Each joint of a camera gimbal has two small bearings on a hollow aluminium shaft. A nut pulls their inner rings together, and this part keeps them apart.

- Shaft: 11.99 mm in diameter.
- The facing sides of the two inner rings must stay 5.8 mm apart.
- Inner rings: 12 mm bore with a 0.15 mm edge break, 13.8 mm outside. Thin shields begin just beyond and must not be touched.
- A spring washer with a 15.4 mm bore and a fixed housing with a 16.6 mm bore surround it. Neither turns with it.
- The M12 nut is tightened to 0.4 N m, which gives a clamp force of about 170 N.
- Temperature from -10 °C to some 80 °C inside the joint.
- 2,400 a year, out of sight.

With 170 N of clamp force and no other load, a plain ring will do. I turn it from 6061, so that it grows with the aluminium shaft as the joint warms. The two steel inner rings, 8 mm together, don't keep up: from 20 to 80 °C they grow 8 × 11.6 × 10⁻⁶ × 60 = 0.0056 mm less than the shaft. At 170 N the shaft's stretch and the squeeze of spacer and rings come to only about 0.0017 mm, so the clamping is gone near 40 °C, and at 80 °C there is a gap of about 0.004 mm. With a steel spacer it would be about 0.008 mm.

When warm, the joint therefore relies on threadlocker to keep the nut from turning, and on the spring washer, which presses the inner rings apart, against the shaft's shoulder and the nut. The gap is then at the spacer, which lies loose between them. It has only (12.1 - 11.99) / 2 = 0.055 mm of room round the shaft, so it can't reach the shields or the washer.

The length is 5.8 mm, and both end faces must be square, because they set the two bearings to each other. The bore is 12.1 mm and slides freely over the shaft. The outside is 13.2 mm. That keeps it 0.3 mm inside the edge of the inner rings, away from the shields, and more than 1 mm from the spring washer.

The wall is then 0.55 mm. Beyond the rings' edge break, about 18 mm² of each face still bears, so the pressure is 170 / 18 = 9 MPa. At -10 °C the clamp force rises to some 450 N and the pressure to 25 MPa, which is still little for the alloy. The ring is tumbled to take off burrs and left bare, so no coating adds to its length.

The part in build123d (millimetres):

```python
"""Shaft spacer."""

from math import hypot
from build123d import *

SLIP = 0.05
BEARING_BORE_R = 6
BEARING_W = 4
INNER_SHOULDER_R = 6.6
LOWER_BEARING_Z, UPPER_BEARING_Z = 2.9, 12.7
SPACER_Z = LOWER_BEARING_Z + BEARING_W
SPACER_BORE_R = BEARING_BORE_R + SLIP
SPACER = [(SPACER_BORE_R, SPACER_Z), (INNER_SHOULDER_R, SPACER_Z), (INNER_SHOULDER_R, UPPER_BEARING_Z), (SPACER_BORE_R, UPPER_BEARING_Z)]


def corners(profile):
    """The profile with its chamfers cut: (r, z, radius of the arc that ends here, or 0)."""
    out = []
    for k, (r, z, *more) in enumerate(profile):
        cut, arc = (*more, 0, 0)[:2]
        for other in (profile[k - 1], profile[(k + 1) % len(profile)]) if cut else ():
            run = hypot(other[0] - r, other[1] - z)
            out.append((r + (other[0] - r) * cut / run, z + (other[1] - z) * cut / run, 0))
        if not cut:
            out.append((r, z, arc))
    return out


def half_section(profile, plane=Plane.XZ):
    points = corners(profile)
    with BuildSketch(plane) as section:
        with BuildLine():
            for a, b in zip(points, points[1:] + points[:1]):
                RadiusArc(a[:2], b[:2], -b[2]) if b[2] else Line(a[:2], b[:2])
        make_face()
    return section.sketch


with BuildPart() as spacer:  # the nut clamps both inner rings on it, up to about 40 °C
    revolve(half_section(SPACER), Axis.Z)

result = spacer.part
```
